This housing holds an axle's bearing in the corner of a cart's frame. All sizes start from the axle's line and the bearing's middle. The bearing is 150 mm outside, 30 wide, and greased through a groove in its outer ring. The frame offers two flat strips, 80 mm wide: a level one 116 mm above the axle and an upright one 103 mm toward the cart's middle. An M20 bolt crosses each, 120 mm from the axle, through a 22 mm hole in the frame; the upright strip's nut is held in a notch, with 0.25 mm of play up and down. Shims of 0 to 6 mm, nominally 3, go between, chosen for each strip separately. Round covers close both sides, with spigots 24 mm long that stay 3 mm off the bearing and six M8 screws on a 172 mm circle. The wheel's face is 68 mm inboard, and nothing may reach 160 mm below the axle. Load: 76 kN upward, 9.5 kN along the track and 6.4 kN along the axle, in dirt and shock. 480 a year.

Two feet at right angles carry the loads: the upper one takes the weight, the side one the thrust, and friction under the bolts the push along the axle. A corner shape with a round barrel suits sand casting, and ductile iron stands the shocks from rail joints.

The width follows from the bearing and its covers: 30 + 2 × (24 + 3) = 84 mm. The barrel is 192 mm across in the middle, which leaves 20 mm round the bore at the faces for the M8 threads.

The feet are 25 mm thick under the bolts and reach 148 mm from the axle. Changing the shim under one foot shifts the other across its bolt, so the holes are 26 mm for M20, and a flat is milled under each washer. The upper hole allows 3 mm on the bolt and 1 mm in the frame, enough for the 3 mm that a shim of 0 or 6 mm asks. The side hole sets the size: its nut is held, so it allows 3 + 0.25 = 3.25 mm, where a 25 mm hole would allow only 2.75 mm. One drill does both.

The sides have 1° of draft and the feet 3 mm of stock. Feet, faces and bore are milled, and the bore is ground. A drilled way leads grease from a nipple to the bearing's groove.

The model, in CadQuery:

```python
"""Bearing box."""

import math
import cadquery as cq

SIDES = (-1, 1)
PITCH = {3: 0.5, 4: 0.7, 5: 0.8, 6: 1, 8: 1.25, 10: 1.5, 12: 1.75, 16: 2, 20: 2.5}
DRAFT = 1
CAST_STOCK = 3
BOX_TOP, BOX_SIDE, BOX_FOOT, BOX_BOLT = 113, 100, 148, 120  # bearing box, from the axle
AXLE_BEARING = (110, 150, 30)
BOX_R, BOX_W, FOOT_T, BOX_CORNER, BOX_WAIST = 96, 84, 25, 26, 15
FOOT_FLAT, FLAT_CUTTER, FOOT_HOLE = 98, 15.875, 26  # milled flat under each bolt's washer; the wide hole lets the other foot be shimmed
COVER_SCREWS = 6
COVER_SCREW_R = 86
COVER_TAP = 18
NIPPLE_ANGLE = -40


def polar(radius, angle):
    return radius * math.cos(math.radians(angle)), radius * math.sin(math.radians(angle))


def drill(at, diameter, depth):
    return at.circle(diameter / 2).extrude(-depth)


def tap(at, size, depth):
    """A blind thread, with its core hole three pitches deeper."""
    return drill(at, size, depth).union(drill(at, size - PITCH[size], depth + 3 * PITCH[size]))


def box_outline(stock=0):
    """The corner box seen along the axle, with stock on the faces of its feet."""
    top, side, under, inside = BOX_TOP + stock, BOX_SIDE + stock, BOX_TOP - FOOT_T - stock, BOX_SIDE - FOOT_T - stock
    root = lambda height: (BOX_R - height * math.sin(math.radians(BOX_WAIST))) / math.cos(math.radians(BOX_WAIST))
    belly = polar(BOX_R / math.cos(math.radians(45 + BOX_WAIST)), -45)
    points = [(-side, -BOX_FOOT), (-inside, -BOX_FOOT), (-inside, -root(inside)), belly, (root(under), under), (BOX_FOOT, under), (BOX_FOOT, top),
              (BOX_CORNER - side, top), (-side, top - BOX_CORNER)]
    return (
        cq.Sketch()
        .polygon(points + points[:1])
        .vertices("not >(1,-1,0)")
        .fillet(6)
        .reset()
        .vertices(">(1,-1,0)")
        .fillet(BOX_R)
        .reset()
    )


def foot_flats():
    """Middle and direction of each milled slot."""
    under, inside, end = BOX_TOP - FOOT_T - FLAT_CUTTER / 2, FOOT_T - BOX_SIDE + FLAT_CUTTER / 2, BOX_FOOT + FLAT_CUTTER
    middle = (end + FOOT_FLAT) / 2
    return [((middle, under), 0), ((inside, -middle), 90)]


def nipple_place():
    return cq.Workplane(cq.Plane((*polar(BOX_R, NIPPLE_ANGLE), 0), (0, 0, 1), (*polar(1, NIPPLE_ANGLE), 0)))


part = cq.Workplane("XY").placeSketch(box_outline(CAST_STOCK)).extrude(BOX_W / 2, both=True, taper=DRAFT)

for x, y, w, h in ((0, BOX_TOP + 10, 400, 20), (-BOX_SIDE - 10, 0, 20, 400)):  # the two seats
    part = part.cut(cq.Workplane("XY").box(w, h, BOX_W).translate((x, y, 0)))

for plane, at in (("XZ", (BOX_BOLT, BOX_TOP - FOOT_T, 0)), ("YZ", (FOOT_T - BOX_SIDE, -BOX_BOLT, 0))):
    part = part.cut(drill(cq.Workplane(plane, origin=at), FOOT_HOLE, FOOT_T))

for middle, angle in foot_flats():
    slot = (
        cq.Workplane("XY")
        .center(*middle)
        .slot2D(BOX_FOOT + FLAT_CUTTER - FOOT_FLAT + FLAT_CUTTER, FLAT_CUTTER, angle)
        .extrude(BOX_W, both=True)
    )
    part = part.cut(slot)

part = part.cut(cq.Workplane("XY").circle(AXLE_BEARING[1] / 2).extrude(BOX_W, both=True))
part = (
    part.edges("%CIRCLE")
    .filter(lambda e: abs(e.radius() - AXLE_BEARING[1] / 2) < 0.01)
    .chamfer(1)
)

for side in SIDES:
    face = cq.Workplane(cq.Plane((0, 0, side * BOX_W / 2), (1, 0, 0), (0, 0, side)))
    part = part.cut(tap(face.polarArray(COVER_SCREW_R, 0, 360, COVER_SCREWS), 8, COVER_TAP))

# grease way to the bearing's groove
part = part.cut(drill(nipple_place(), 6, 9))
part = part.cut(drill(nipple_place(), 5, BOX_R - AXLE_BEARING[1] / 2 + 2))

result = part
```
